Design the bolted shaft end that drives a mulching rotor: 190 N·m peak, with hard shocks, at 2,130 rpm. Lengths count outward from the seat face in the rotor's end.

- Rotor end: 60 mm pilot bore behind the face, six M12 threads on 96 mm, and a 128 mm recess.
- Shaft seal: runs on 60 mm, from 41 to 49.
- Spherical roller bearing 50 × 90 × 28 from 56 to 84, pressed on.
- Seal sleeve, 44.96 mm bore, from 84 to 106, shrunk on; it must clamp the bearing's inner ring.
- Pulley bush, 45 mm bore, from 106 to 151, with a 14 × 9 × 45 key.

A cover limits the end to 160. The belt pulls with about 5 kN in all, at 134. The stub must unbolt for repair. 60 a year.

Shock on a keyed shaft calls for a tough steel: 42CrMo4, turned from bar, with all seats cut on one axis.

The flange is 124 mm across and 16 mm thick, with six 13.5 mm holes. An 8 mm pilot of 59.96 mm centres it, so the screws don't have to. Then come 60 mm for the seal, with its shoulder at 56 for the bearing, a 50.02 mm bearing seat, and 45 mm for sleeve and bush.

The bearing seat stops at 83.5, half a millimetre inside the bearing, so that the sleeve presses on the ring and not on the shaft's step.

At that step the belt's 5 kN acts about 50 mm out: 250 N·m, or 28 MPa in 45 mm. Most of the strength is there for shocks.

The keyway is milled 5.5 mm deep. The shaft ends at 155, with an M16 thread in its end.

CAD program (FreeCAD, mm):

```python
"""Drive stub. z runs outward from the rotor's middle; the seat face in the rotor's end is at z = 558."""

import math
import FreeCAD as App
import Part
from FreeCAD import Vector

PITCH = {3: 0.5, 4: 0.7, 5: 0.8, 6: 1, 8: 1.25, 10: 1.5, 12: 1.75, 14: 2, 16: 2}
CLEAR = {3: 3.4, 4: 4.5, 5: 5.5, 6: 6.6, 8: 9, 10: 11, 12: 13.5, 14: 15.5, 16: 17.5}
BEARING_2210 = (50, 90, 28)
BEARING_GRIP = 0.01
DISC_YS = (538, 558)
STUB_PCD = 96
BEARING_Y = 614
PULLEY_Y = 670
TAPER_BUSHES = ((25, 70, 32), (45, 85.5, 45))
HUB_YS = (PULLEY_Y, 664)


def tan(degrees):
    return math.tan(math.radians(degrees))


def half_section(*corners):
    """The half section of a round piece: radius, z, and the chamfer of that corner."""
    points, outline = [Vector(c[0], 0, c[1]) for c in corners], []
    for k, (corner, p) in enumerate(zip(corners, points)):
        if len(corner) < 3:
            outline.append(p)
            continue
        for neighbour in (points[k - 1], points[(k + 1) % len(points)]):
            outline.append(p + (neighbour - p).normalize() * corner[2])
    return Part.Face(Part.makePolygon(outline + [outline[0]]))


def tap_hole(d, depth, at, way):
    """A blind tapped hole in the open part: the thread, three pitches of core hole and the drill's point."""
    core, deep = (d - PITCH[d]) / 2, depth + 3 * PITCH[d]
    section = half_section((0, 0), (d / 2, 0), (d / 2, depth), (core, depth), (core, deep), (0, deep + core / tan(59)))
    hole = section.revolve(Vector(0, 0, 0), Vector(0, 0, 1), 360)
    return hole.transformed(App.Placement(at, App.Rotation(Vector(0, 0, 1), way)).toMatrix())


STUB_FLANGE = DISC_YS[1] + 16
STUB_SEAT = BEARING_2210[0] / 2 + BEARING_GRIP
BEARING_OUT = BEARING_Y + BEARING_2210[2]
KEY, KEY_Y, KEY_FLOOR = (14, 9, 45), HUB_YS[1] + TAPER_BUSHES[1][2] / 2, 17  # DIN 6885 for a 45 shaft


def make_stub(end):
    section = half_section((0, DISC_YS[1] - 8), (29.98, DISC_YS[1] - 8, 1), (29.98, DISC_YS[1]), (62, DISC_YS[1]), (62, STUB_FLANGE, 1), (30, STUB_FLANGE), (30, BEARING_Y, 1), (STUB_SEAT, BEARING_Y), *end, (0, end[-1][1]))
    stub = section.revolve(Vector(0, 0, 0), Vector(0, 0, 1), 360)
    tools = []
    for k in range(6):
        angle = math.radians(60 * k)
        at = Vector(STUB_PCD / 2 * math.cos(angle), STUB_PCD / 2 * math.sin(angle), DISC_YS[1] - 1)
        tools.append(Part.makeCylinder(CLEAR[12] / 2, STUB_FLANGE - DISC_YS[1] + 2, at))
    tools.append(tap_hole(16, 30, Vector(0, 0, end[-1][1]), Vector(0, 0, -1)))
    return stub.cut(tools)


stub = make_stub([(STUB_SEAT, BEARING_OUT - 0.5, 0.5), (22.5, BEARING_OUT - 0.5), (22.5, KEY_Y + KEY[2] / 2 + 4, 1)])

half_width, half_length = KEY[0] / 2, KEY[2] / 2
low, high = KEY_Y - half_length + half_width, KEY_Y + half_length - half_width
a, b = Vector(KEY_FLOOR, half_width, low), Vector(KEY_FLOOR, half_width, high)
c, d = Vector(KEY_FLOOR, -half_width, high), Vector(KEY_FLOOR, -half_width, low)
slot = Part.Wire([
    Part.LineSegment(a, b).toShape(),
    Part.Arc(b, Vector(KEY_FLOOR, 0, KEY_Y + half_length), c).toShape(),
    Part.LineSegment(c, d).toShape(),
    Part.Arc(d, Vector(KEY_FLOOR, 0, KEY_Y - half_length), a).toShape(),
])
keyway = Part.Face(slot).extrude(Vector(KEY[1], 0, 0))

result = stub.cut(keyway).removeSplitter()
Part.show(result)
```
